- Seals a removable connector plate to the open side of a cast aluminium box.
- Datum: the middle of the box's machined face, u across and v up.
- Box face: 124 x 148 mm outside, with an opening of 100 x 122 and 8 mm corners.
- Plate: flat steel, 4 mm thick, 123 x 145 mm with 13 mm corners.
- Six M4 screws pull the plate on, at (±55.5, ±52) and (0, ±67).
- It must keep out dust, oil mist and splashes, but no jets or pressure.
- The plate comes off for service and goes back on the same seal.
- Make 400 a year.

Oil mist points to NBR. The faces are flat and the pressure is nil, so a flat ring is enough. A cord would need a groove milled into the casting.

The ring is 1 mm thick. The screws squeeze it by a fifth, to 0.8 mm, which takes up small errors of both faces.

Its outside follows the plate, so nothing stands out, and its window follows the opening, so nothing hangs into the box. That leaves a band at least 11.5 mm wide all round. The screws pass through the band in 4.5 mm holes, with at least 3.2 mm of rubber on either side of each. The ring cannot shift while the plate goes on.

Outline, window and holes are cut in one stroke with a steel-rule die, which is cheap enough for 400 a year.

The model, in build123d:

```python
"""Connector gasket."""

from build123d import *

GASKET_T = 1
CLEAR = {3: 3.4, 4: 4.5, 5: 5.5, 6: 6.6, 8: 9, 10: 11}
BOX_W = 124
BOX_H = 148
BOX_R = 13
BOX_RIM = 12
PANEL_SCREWS = [(-55.5, -52), (55.5, -52), (-55.5, 52), (55.5, 52), (0, -67), (0, 67)]


def panel_gasket_blank():
    with BuildSketch() as blank:
        RectangleRounded(BOX_W - 1, BOX_H - 3, BOX_R)
        RectangleRounded(BOX_W - 2 * BOX_RIM, BOX_H - 2 * BOX_RIM - 2, 8, mode=Mode.SUBTRACT)
        with Locations(*PANEL_SCREWS):
            Circle(CLEAR[4] / 2, mode=Mode.SUBTRACT)
    return blank.face()


blank = panel_gasket_blank()

with BuildPart() as gasket:
    extrude(blank, GASKET_T, dir=(0, 0, 1))

result = gasket.part
```
